This is the middle sheet of a carrier's engine cover, with side sheets welded to its edges. Heights are from the ground, distances ahead of the cover's rear face. A compressor rises to 934 mm, 172 to 262 mm ahead, and shakes by up to 15 mm. A silencer, 152 mm across and 380 mm long, lies across a rear slope of 55 degrees, centred 69 mm ahead and 905 mm up. Its axis is 46 mm off the surface and its M6 screws are 444 mm apart. The front slopes at 56 degrees. It takes a 384 x 290 mm grille on six M6 screws, and meets a chassis pan with three M6 screws at 334 mm height, 115 mm apart. Bull-bar tubes leave 398 mm between them there. Two a year, outdoors.

The sheet has to run from the rear slope over the engine and down to the pan. One piece of 3 mm 5052 aluminium with three bends does it, so no seam lies across the top where rain would stand. Its crown is at 1019 mm, which leaves 85 mm over the compressor.

The silencer's body dips 30 mm through the rear slope. A notch 404 x 136 mm clears it, 12 mm at each end, and is open at the lower edge. Clinch nuts beside the notch take its feet.

The grille covers an opening of 340 x 246 mm, which leaves a 22 mm rim for its clinch nuts. At the bottom the sheet narrows to a tongue 382 mm wide, which passes between the bull-bar tubes with 8 mm a side and is screwed to the pan.

The model, in FreeCAD:

```python
"""Nose spine.

x points to the carrier's right, y ahead from its rear axle, z up from the ground. The cover's rear face is at y = 2119.
"""

import FreeCAD as App
import Part
from FreeCAD import Vector
from math import atan2, cos, degrees, hypot, radians, sin, tan

THIN = 2
SHEET, SHEET_BEND = 3, 4
CLEAR = {3: 3.4, 5: 5.5, 6: 6.6, 8: 9, 10: 11, 12: 13.5}
CLINCH_D = 8.7  # hole for a self-clinching nut M6
EAR = 6  # thickness of the bought units' mounting ears
NOSE_Y, NOSE_X, NOSE_HEM, NOSE_TOP, NOSE_TOP_X = 2119, 611, 405, 1019, 532
NOSE_BACK = [(NOSE_Y, NOSE_HEM), (NOSE_Y, 805), (2267, NOSE_TOP), (2526, NOSE_TOP), (2784, 906)]
SHOULDER_Y = 2438
SHOULDER_Z = 900
BROW_X = 276
NOSE_ANGLE = 56
NOSE_TIP = 312
GRILLE_W = 384
GRILLE_Z = 510
GRILLE_H = 290
BAR_D = 76.1
BAR_X = 237
MUFFLER_L = 380
MUFFLER_UP = 122
MUFFLER_WINDOW = 136


def spot(x, y, z, tilt=0):
    """A place turned about x by tilt degrees."""
    return App.Placement(Vector(x, y, z), App.Rotation(Vector(1, 0, 0), tilt))


def grid(xs, ys, z):
    return [spot(x, y, z) for x in xs for y in ys]


def both(v, about=0):
    return (about - v, about + v)


def spaced(first, last, count):
    return [first + (last - first) * k / (count - 1) for k in range(count)]


def within(frame, spots):
    return [frame * s for s in spots]


def slope_y(z):
    return NOSE_BACK[-1][0] + (NOSE_BACK[-1][1] - z) / tan(radians(NOSE_ANGLE))


def on_cheek(y, z):
    """The nose's right cheek is one plane through both ends of the shoulder and the end of the brow."""
    per_z = (NOSE_TOP_X - NOSE_X) / (NOSE_TOP - SHOULDER_Z)
    per_y = (BROW_X - NOSE_X - per_z * (NOSE_BACK[-1][1] - SHOULDER_Z)) / (NOSE_BACK[-1][0] - SHOULDER_Y)
    return (NOSE_X + per_y * (y - SHOULDER_Y) + per_z * (z - SHOULDER_Z), y, z)


def on_slope(z):
    """The outside of the nose's front slope at the height z."""
    return spot(0, slope_y(z), z, -NOSE_ANGLE) * spot(0, 0, SHEET)


BACK_ANGLE = degrees(atan2(NOSE_BACK[2][1] - NOSE_BACK[1][1], NOSE_BACK[2][0] - NOSE_Y))
BROW_ANGLE = degrees(atan2(NOSE_BACK[3][1] - NOSE_BACK[4][1], NOSE_BACK[4][0] - NOSE_BACK[3][0]))
NOSE_TIP_SCREWS = within(on_slope(NOSE_TIP + 22), grid(spaced(-115, 115, 3), [0], 0))
GRILLE_SCREWS = grid(both(GRILLE_W / 2 - 10), spaced(-GRILLE_H / 2 + 10, GRILLE_H / 2 - 10, 3), THIN)
MUFFLER_AT = spot(0, *NOSE_BACK[1], BACK_ANGLE) * spot(0, MUFFLER_UP, SHEET)
MUFFLER_SCREWS = grid(both(MUFFLER_L / 2 + 32), [0], EAR)


def rounded_face(corners):
    """A face through corners (x, y, z) or (x, y, z, radius)."""
    corners = [(Vector(*c[:3]), c[3] if len(c) > 3 else 0) for c in corners]
    ends = []
    for (before, _), (corner, radius), (after, _) in zip(corners[-1:] + corners, corners, corners[1:] + corners[:1]):
        if not radius:
            ends.append((corner,))
            continue
        a, b = (before - corner).normalize(), (after - corner).normalize()
        half = a.getAngle(b) / 2
        middle = corner + (a + b).normalize() * (radius / sin(half) - radius)
        ends.append((corner + a * (radius / tan(half)), middle, corner + b * (radius / tan(half))))
    edges = []
    for this, following in zip(ends, ends[1:] + ends[:1]):
        if len(this) == 3:
            edges.append(Part.Arc(*this).toShape())
        if (following[0] - this[-1]).Length > 1e-6:
            edges.append(Part.LineSegment(this[-1], following[0]).toShape())
    return Part.Face(Part.Wire(edges))


def mirrored(half):
    """The corners of the right half, then those of the left."""
    return [*half, *((-c[0], *c[1:]) for c in reversed(half) if c[0])]


def block(xs, ys, zs, radius, on):
    """A block between two values on each axis of a placement, its upright edges rounded."""
    face = rounded_face([(xs[i], ys[j], zs[0], radius) for i, j in ((0, 0), (1, 0), (1, 1), (0, 1))])
    return face.extrude(Vector(0, 0, zs[1] - zs[0])).transformed(on.toMatrix())


def holes(d, spots, depth=14):
    return [Part.makeCylinder(d / 2, depth, s.Base, s.Rotation.multVec(Vector(0, 0, -1))) for s in spots]


def outward(fall):
    """The way that a panel faces when it falls by so many degrees toward the front."""
    return Vector(0, sin(radians(fall)), cos(radians(fall)))


def set_back(corner, following, angle):
    """Where the flat of a panel ends beside a bend, on the edge from the bend's corner to the following one."""
    start = Vector(*corner[:3])
    way = Vector(*following[:3]) - start
    return tuple(start + way * (SHEET_BEND * tan(radians(angle / 2)) / hypot(way.y, way.z)))


def panel(half, fall):
    """A flat panel, its corners on the inside of the sheet."""
    return rounded_face(mirrored(half)).extrude(outward(fall) * SHEET)


def bend(rear, front, rear_fall, front_fall):
    """The bend between the flats of two panels, as wide as the narrower one."""
    width = min(rear[0], front[0])
    left, right = Vector(-width, *rear[1:]), Vector(width, *rear[1:])
    up = outward(rear_fall)
    section = Part.Face(Part.makePolygon([left, right, right + up * SHEET, left + up * SHEET, left]))
    return section.revolve(left - up * SHEET_BEND, Vector(-1, 0, 0), front_fall - rear_fall)


SHOULDER_BACK = NOSE_Y + (SHOULDER_Z - NOSE_BACK[1][1]) * (NOSE_BACK[2][0] - NOSE_Y) / (NOSE_TOP - NOSE_BACK[1][1])


def up_the_back(along):
    """A point (y, z) on the nose's back slope, so far above its knee."""
    knee, crown = Vector(*NOSE_BACK[1], 0), Vector(*NOSE_BACK[2], 0)
    point = knee + (crown - knee).normalize() * along
    return (point.x, point.y)


BACK_SEAM = MUFFLER_UP - MUFFLER_WINDOW / 2

crown, ridge, brow = NOSE_BACK[2:]
notch, tongue = NOSE_TIP + 66, BAR_X - BAR_D / 2 - 8
crown_end, ridge_end, brow_end = (NOSE_TOP_X, *crown), on_cheek(*ridge), on_cheek(*brow)
shoulder_back, shoulder_top = (NOSE_X, SHOULDER_BACK, SHOULDER_Z), (NOSE_TOP_X, SHOULDER_Y, NOSE_TOP)
notch_end = on_cheek(slope_y(notch), notch)

# the ends of the flats beside each bend
back_crown = set_back(crown_end, shoulder_back, BACK_ANGLE)
top_crown = set_back(crown_end, shoulder_top, BACK_ANGLE)
top_ridge = set_back(ridge_end, shoulder_top, BROW_ANGLE)
brow_ridge = set_back(ridge_end, brow_end, BROW_ANGLE)
brow_front = set_back(brow_end, ridge_end, NOSE_ANGLE - BROW_ANGLE)
slope_front = set_back(brow_end, notch_end, NOSE_ANGLE - BROW_ANGLE)

top = [top_crown, shoulder_top, top_ridge]
window = [(MUFFLER_L / 2 + 12, *up_the_back(BACK_SEAM + MUFFLER_WINDOW), 10), (MUFFLER_L / 2 + 12, *up_the_back(BACK_SEAM), 3)]
back_slope = [*window, (NOSE_X, *up_the_back(BACK_SEAM)), shoulder_back, back_crown]
front_slope = [slope_front, notch_end, (tongue, slope_y(notch), notch, 6), (tongue, slope_y(NOSE_TIP), NOSE_TIP, 12)]

part = panel(top, 0).multiFuse([
    panel(back_slope, -BACK_ANGLE),
    panel([brow_ridge, brow_front], BROW_ANGLE),
    panel(front_slope, NOSE_ANGLE),
    bend(back_crown, top_crown, -BACK_ANGLE, 0),
    bend(top_ridge, brow_ridge, 0, BROW_ANGLE),
    bend(brow_front, slope_front, BROW_ANGLE, NOSE_ANGLE),
]).removeSplitter()
part = part.cut(block(both(GRILLE_W / 2 - 22), both(GRILLE_H / 2 - 22), both(10), 10, on_slope(GRILLE_Z)))
part = part.cut(holes(CLINCH_D, within(on_slope(GRILLE_Z), GRILLE_SCREWS) + within(MUFFLER_AT, MUFFLER_SCREWS)))
part = part.cut(holes(CLEAR[6], NOSE_TIP_SCREWS))

result = part
Part.show(result)
```
